- Ties the two main beams of an orchard trolley together at the front and holds the foot of its steering column.
- Datum: rear face of the front plate, and the machine's centreline.
- The beams' inner faces are 620 mm apart; the beams are 100 mm high. The front plate is welded to this member's front.
- A vertical steering housing, 36 mm in diameter, passes right through, 32 mm behind the datum. It must be free to shift 3 mm every way at assembly.
- The housing's flange is clamped to the underside by two M10 bolts, 70 mm either side of the centreline and in line with the housing.
- Two lamps hang underneath on M4 screws, 105 and 225 mm either side of the centreline, 25 mm behind the datum.
- Worst load: the trolley pushes against a post at the middle of the front plate with 6 kN.
- 200 a year, used outdoors.

The housing decides the section. With 3 mm of float all round, 36 mm needs a 42 mm bore through top and bottom, which a 40 mm wide tube can't hold. I take 60 × 100 × 4 mm S355 tube, sawn to 620 mm. The bore then leaves 11 mm of the top and bottom walls in front and 7 mm behind, and the height matches the beams.

Pushing with 6 kN at the middle gives at most 6 × 0.62 / 4 = 0.93 kN·m. At the bored section that is about 45 MPa, so the hole costs nothing that matters.

The underside gets two 20.2 mm holes for welded M10 bosses, since the flange bolts are tightened hard and 4 mm of wall would hold too few threads. The lamps are light, so their M4 screws go straight into the wall.

Rain runs in at the top through the 3 mm gap round the housing, and the flange covers the bore below. Undrained, the tube could fill with nearly 3 litres, to rust and freeze. So the underside has two 8 mm drain holes, 280 mm either side of the centreline and 30 mm behind the datum, clear of lamps and beams. Only the ring round the housing, 4 mm deep between the tube's floor and the flange, still holds about 1.5 cm³, which has to dry out through the gap.

CAD program (build123d, mm):

```python
"""Front cross member.

The origin is the middle of the tube, 30 mm behind the datum; x runs across the machine, y forward and z up.
FRONT_CROSS_X, LAMP_X, COLUMN_X and STEER_X count rearward from the front plate's front face, 3 mm ahead of the datum.
"""

from build123d import *

SIDES = NEAR, FAR = -1, 1
Z = Vector(0, 0, 1)
UP = (Align.CENTER, Align.CENTER, Align.MIN)
SHEET = 3
WELD_FIT = 0.2  # play of a piece that is welded into a hole
BEAM = (50, 100, 4)
FRONT_CROSS = (60, 100, 4)
SHAFT_COVER = (50, 40, 2)
HALF = 360
INSIDE = HALF - BEAM[0]
FRONT_CROSS_X = SHEET + FRONT_CROSS[0] / 2
LAMP_X = 28
LAMP_Y = 165
LAMP_SCREWS = 120
HOUSING_D = 36
HOUSING_BOLT_Y = 70
HOUSING_FLOAT = 3
THREAD_BOSS = (20, 20)
DRAIN_Y = 280
DRAIN_D = 8  # lets out the rain that runs in round the housing
COLUMN_X = 55
STEER_X = COLUMN_X - SHAFT_COVER[1] / 2


def boss(start, along, d, length, mode=Mode.ADD):
    with Locations(Plane(Vector(start), z_dir=Vector(along))):
        Cylinder(d / 2, length, align=UP, mode=mode)


def hole(start, along, d, depth):
    boss(start, along, d, depth, Mode.SUBTRACT)


def box_tube(section, length):
    """Rectangular tube along X, centred on the origin."""
    w, h, wall = section
    with BuildSketch(Plane.YZ) as cut:
        RectangleRounded(w, h, 2 * wall)
        RectangleRounded(w - 2 * wall, h - 2 * wall, wall, mode=Mode.SUBTRACT)
    extrude(cut.sketch, length / 2, both=True)


w, h, wall = FRONT_CROSS
with BuildPart() as tube:
    box_tube(FRONT_CROSS, 2 * INSIDE)
    hole((0, FRONT_CROSS_X - STEER_X, h / 2), -Z, HOUSING_D + 2 * HOUSING_FLOAT, h)
    for s in SIDES:
        hole((s * HOUSING_BOLT_Y, FRONT_CROSS_X - STEER_X, -h / 2), Z, THREAD_BOSS[0] + WELD_FIT, wall)
        hole((s * DRAIN_Y, 0, -h / 2), Z, DRAIN_D, wall)
    for y in (s * LAMP_Y + k * LAMP_SCREWS / 2 for s in SIDES for k in SIDES):
        hole((y, FRONT_CROSS_X - LAMP_X, -h / 2), Z, 4, wall)

result = tube.part
```
